The long walls of a padded bench are covered by a row of equal panels, and this is one of them. Measured from the wall's lower outer edge, the padded wall is 284 mm high and 40 mm thick; it is rounded 6 mm at the base and 11 mm at the outer rim. Timber for fastening lies under the base and down the top 50 mm of the wall's inside, which a lining later hides from 4 mm below the rim down to the floor. The seams to the panels on either side show 190 mm apart and must run straight from base to rim. The surface is rubbed by legs and wiped with a damp cloth. The works needs 160,000 a year.

A wall that curves in only one direction can be covered from flat stock, so the panel is a rectangle of 1 mm polyurethane faux leather, about 400 x 210 mm, cut flat and folded round. It wipes clean and its cut edge doesn't fray. That allows a lapped seam: the panel is 20 mm wider than the 190 mm pitch, its left edge lies on the last panel and its right edge runs under the next. Two rows of stitches, 5 and 15 mm from the showing edge, go through both plies. The lap keeps its full width from end to end, so the seam is as strong over the rim as on the wall, and there are no clips to tear. The panel turns 40 mm under the base, crosses the 40 mm rim and runs 42 mm down inside, which gives the staples timber at both ends.

CAD program (CadQuery, mm):

```python
"""Wall field."""

import cadquery as cq

LID_W, OVERHANG, BOX_H = 450, 3, 284
BOX_W = LID_W - 2 * OVERHANG
RIM_R = 11
BASE_R = 6
FIELD = 190  # seam to seam
STITCH_OFF = 5
STITCH_R = 0.7
STITCH_DEEP = 0.2
COVER = 1
WALL_FOAM = 10
ALLOWANCE = 10  # of each panel at an upright seam
LAP = 2 * ALLOWANCE  # a turned edge can't follow the rolls, so these seams are lapped and stitched twice through both plies
LAP_STEPS = (COVER / 2, COVER, COVER / 2, COVER / 2)  # under, up, over and inside a wall: the foam gives a ply's room, on the wood the plies are squeezed
OVER = -0.5
UNDER = 0.5
TURN_DOWN = 42
RAIL_T = 25
ARRIS = 1.5  # the rails' eased edges
SKIN = 3
FRAME_W = BOX_W - 2 * (COVER + WALL_FOAM + SKIN)
INNER_W = FRAME_W - 2 * RAIL_T
ROOM_W = INNER_W - 2 * COVER
SIDES = (-1, 1)
PX = (1, 0, 0)
PZ = (0, 0, 1)
WALL_T = (BOX_W - ROOM_W) / 2
OVER_RIM = [(0, 0), (0, BOX_H), (WALL_T, BOX_H), (WALL_T, BOX_H - TURN_DOWN)]
WALL_WAY = ([(WALL_T, 0), *OVER_RIM], [BASE_R, RIM_R, ARRIS + COVER])


def lapped(way, steps, inset=0):
    """A way that lies so many of a lap's steps further in, and inset under its face."""
    corners, radii = way
    points = [cq.Vector(*corner) for corner in corners]
    shifts = [(b - a).normalized().cross(cq.Vector(*PZ)) * (steps * step + inset) for a, b, step in zip(points, points[1:], LAP_STEPS)]
    moved = [at + before + after for at, before, after in zip(points, [cq.Vector(), *shifts], [*shifts, cq.Vector()])]
    return [(at.x, at.y) for at in moved], [r - inset for r in radii]


def rounded(sketch, corners, radii):
    """Draws on from the first corner to the last, rounding those between."""
    points = [cq.Vector(*corner) for corner in corners]
    for a, at, b, r in zip(points, points[1:], points[2:], radii):
        start = at + (a - at).normalized() * r
        end = at + (b - at).normalized() * r
        sketch = sketch.lineTo(start.x, start.y).tangentArcPoint((end.x, end.y), relative=False)
    return sketch.lineTo(*corners[-1])


def ply(x, way, steps, *insets):
    """The section at x between two insets of a lapped way."""
    (outer, outer_radii), (inner, inner_radii) = [lapped(way, steps, inset) for inset in insets]
    section = cq.Workplane("YZ", origin=(x, 0, 0)).moveTo(*outer[0])
    section = rounded(section, outer, outer_radii).lineTo(*inner[-1])
    return rounded(section, inner[::-1], inner_radii[::-1]).close().val()


def stitching(way, inset):
    """The dents of the two rows of stitches along a lap whose middle is at x = 0; the cloth follows them at any inset."""
    corners, radii = way
    path = rounded(cq.Workplane("YZ").moveTo(*corners[0]), corners, radii).wire()
    return (
        cq.Workplane(cq.Plane(origin=(0, *corners[0]), xDir=PX, normal=(0, -1, 0)))
        .pushPoints([(s * STITCH_OFF, STITCH_DEEP - STITCH_R) for s in SIDES])
        .circle(STITCH_R + inset)
        .sweep(path)
    )


sections = [ply(x, WALL_WAY, steps, 0, COVER) for x, steps in ((-FIELD / 2, OVER), (FIELD / 2 + LAP, UNDER))]
stitches = stitching(lapped(WALL_WAY, OVER + ALLOWANCE / (FIELD + LAP)), 0)

result = cq.Workplane(obj=cq.Solid.makeLoft(sections, True)).cut(
    stitches.translate((ALLOWANCE - FIELD / 2, 0, 0))
)
```
